The seat ties a folding rotor arm to two frame plates 48 mm apart. Datum: the butt face on the arm's axis, midway between the plates, x outwards. The plates end at x = -75; both have 4.5 mm holes at x = -108 and -89, y = ±8, and the lower has 3.2 mm dowel holes at x = -111 and -88. Side panels meet flanks at y = ±15. The arm rises 5 degrees, has a 30 x 32 mm butt face, and folds down 84 degrees on a 6 mm screw 19 mm below its axis. Its lug, 15.8 mm wide, reaches 7 mm above the screw when the arm hangs. An M5 latch pivot sits at x = -38, z = 5 on the flank at y = -15. A 15.6 x 8.2 mm plug passes through; a 20 mm cable bush, 16 mm long, sits 1 mm behind the face. Thrust is 147 N, 370 mm out. 600 a year, in spray mist.

Thrust puts 147 N x 0.467 m = 69 N m on the middle of the screw pattern. I let two 7 mm prongs bear on the plates, which turns the moment into a couple of about 1.4 kN. Each prong is tapped M4 at the four holes, and the lower one takes two 3 mm dowels.

The body tapers from 48 mm to a neck 32 mm high. Milled 6061 suits this shape, with work from both sides, the bores end on, and the fork and the prongs' holes from below and above. The cable way is 18 mm, since the plug measures at most 17.6 mm across its corners. Behind the neck it opens to 24 mm; there the section sees about 62 N m, or 13 MPa.

The latch's thread is tapped right through into the cable way. A blind thread 8 mm deep needs a hole of 10.4 mm, but at z = 5 only 7.5 mm of metal stands between the flank and the cable way. The drill would break through and leave a sharp edge where the leads slide as the arm folds, so the thread's inner edge is rounded by 0.5 mm. At the thread's lower side the metal is only 6.4 mm thick, and the screw may reach at most 6 mm in, so that its tip stays out of the way. It is set in threadlocker, which also keeps the mist out.

Under the butt face a 16 mm fork leaves 0.1 mm either side of the lug. Its two 7 mm cheeks share at least 1.5 kN from the hinge screw, about 18 MPa of bearing pressure. The fork's roof is the stop for the hanging arm. The butt face slopes 5 degrees to set the arm's rise.

The model, in build123d:

```python
"""Arm seat."""

import math
from build123d import *

DECK_GAP = 48
DIHEDRAL = 5
SEAT_W, NECK_H, NECK_R, NECK_L = 30, 32, 7, 44
SEAT_BACK, PRONG_L, PRONG_T, SEAT_TAPER = -115, 33, 7, (-72, -50)
SEAT_SCREWS = [(x, y) for x in (-108, -89) for y in (-8, 8)]
SEAT_DOWELS, DOWEL_D = [(x, 0) for x in (-111, -88)], 3
WAY_D, SEAT_BORE, SEAT_BORE_END = 18, 24, -52  # the cable way passes an XT60 plug
LINER_D = 20
LINER_L = 16
LINER_BACK = 1
PIN_DROP = 19
LUG_R = 6.5
FORK_W = 16
FORK_BACK = -14
PIN_EYE = 6.02
LEAD_IN = 0.4
HEEL_H = 7
LATCH_AT = (-38, 5)
LATCH_EDGE = 0.5  # rounds the thread's inner edge, where the leads slide
UP = (Align.CENTER, Align.CENTER, Align.MIN)
X, Y, Z = Vector(1, 0, 0), Vector(0, 1, 0), Vector(0, 0, 1)


def sin(degrees):
    return math.sin(math.radians(degrees))


def cos(degrees):
    return math.cos(math.radians(degrees))


def swung(point, degrees):
    x, y = point
    return x * cos(degrees) - y * sin(degrees), x * sin(degrees) + y * cos(degrees)


def tangent(centre, r, point, side):
    """Where a line from the point touches the circle."""
    dx, dy = point[0] - centre[0], point[1] - centre[1]
    x, y = swung((r, 0), math.degrees(math.atan2(dy, dx) + side * math.acos(r / math.hypot(dx, dy))))
    return centre[0] + x, centre[1] + y


def aimed(point, way):
    return Plane(origin=point, z_dir=way).location


def rod(point, way, d, length, mode=Mode.ADD):
    with Locations(aimed(point, way)):
        Cylinder(d / 2, length, align=UP, mode=mode)


def bore(point, way, d, depth):
    rod(point, way, d, depth, Mode.SUBTRACT)


def drilled(point, way, d, depth, angle=118):
    """A blind hole that ends in the drill's point."""
    bore(point, way, d, depth)
    with Locations(aimed(Vector(point) + Vector(way) * depth, way)):
        Cone(d / 2, 0, d / 2 * cos(angle / 2) / sin(angle / 2), align=UP, mode=Mode.SUBTRACT)


def lead_in(point, way, d, size=LEAD_IN):
    """The chamfer at a bore's mouth."""
    with Locations(aimed(point, way)):
        Cone(d / 2 + size, d / 2, size, align=UP, mode=Mode.SUBTRACT)


def blend(sketch, point, r):
    fillet(sketch.vertices().sort_by_distance((*point, 0))[0], r)


def outline(corners):
    """A polygon; a third number rounds that corner."""
    with BuildSketch() as sketch:
        Polygon(*[c[:2] for c in corners], align=None)
        for c in corners:
            if len(c) > 2:
                blend(sketch, c[:2], c[2])
    return sketch.sketch


def holes(points, d):
    with Locations(*points):
        Circle(d / 2, mode=Mode.SUBTRACT)


SEAT_PIN = swung((0, -PIN_DROP), DIHEDRAL)


def round_shoulders(start, length):
    """Rounds the two upper edges of the neck."""
    with BuildSketch(Plane.YZ.offset(start)) as corners:
        with Locations((0, NECK_H / 2)):
            Rectangle(SEAT_W + 2, 2 * NECK_R)
        RectangleRounded(SEAT_W, NECK_H, NECK_R, mode=Mode.SUBTRACT)
    extrude(corners.sketch, amount=length, mode=Mode.SUBTRACT)


high, neck, gap, root = DECK_GAP / 2, NECK_H / 2, DECK_GAP / 2 - PRONG_T, SEAT_BACK + PRONG_L
butt, web = (-neck * sin(DIHEDRAL) / cos(DIHEDRAL), neck), (-22, -neck)
with BuildPart() as seat:
    with BuildSketch(Plane.XZ) as side:
        add(outline([(SEAT_BACK, high), (SEAT_BACK, gap), (root, gap, 4), (root, -gap, 4), (SEAT_BACK, -gap), (SEAT_BACK, -high),
                     (SEAT_TAPER[0], -high, 6), (SEAT_TAPER[1], -neck, 12), (*web, 8), tangent(SEAT_PIN, LUG_R, web, 1), SEAT_PIN, butt,
                     (SEAT_TAPER[1], neck, 12), (SEAT_TAPER[0], high, 6)]))
        with Locations(SEAT_PIN):
            Circle(LUG_R)
        blend(side, swung((0, LUG_R - PIN_DROP), DIHEDRAL), 3.1)
        holes([SEAT_PIN], PIN_EYE)
    extrude(amount=SEAT_W / 2, both=True)
    round_shoulders(-NECK_L, NECK_L + 5)
    with BuildSketch(Plane.XY.offset(SEAT_PIN[1] + HEEL_H)), Locations((FORK_BACK + 20, 0)):
        RectangleRounded(40, FORK_W, 3.1)
    extrude(amount=-20, mode=Mode.SUBTRACT)
    bore((root, 0, 0), X, WAY_D, -SEAT_BACK)
    drilled((root, 0, 0), X, SEAT_BORE, SEAT_BORE_END - root, 140)
    bore((-LINER_L - LINER_BACK, 0, 0), X, LINER_D, 2 * LINER_L)
    bore((LATCH_AT[0], -SEAT_W / 2, LATCH_AT[1]), Y, 5, SEAT_W / 2)  # M5, tapped right through into the cable way
    fillet(seat.edges().sort_by_distance((LATCH_AT[0] + 2, -WAY_D / 2, LATCH_AT[1] - 2))[0], LATCH_EDGE)
    for s in (-1, 1):
        lead_in((SEAT_PIN[0], s * SEAT_W / 2, SEAT_PIN[1]), -Y * s, PIN_EYE)
    for x, y in SEAT_SCREWS:
        bore((x, y, -high), Z, 4, DECK_GAP)
    for x, y in SEAT_DOWELS:
        bore((x, y, -high), Z, DOWEL_D, high)

result = seat.part
```
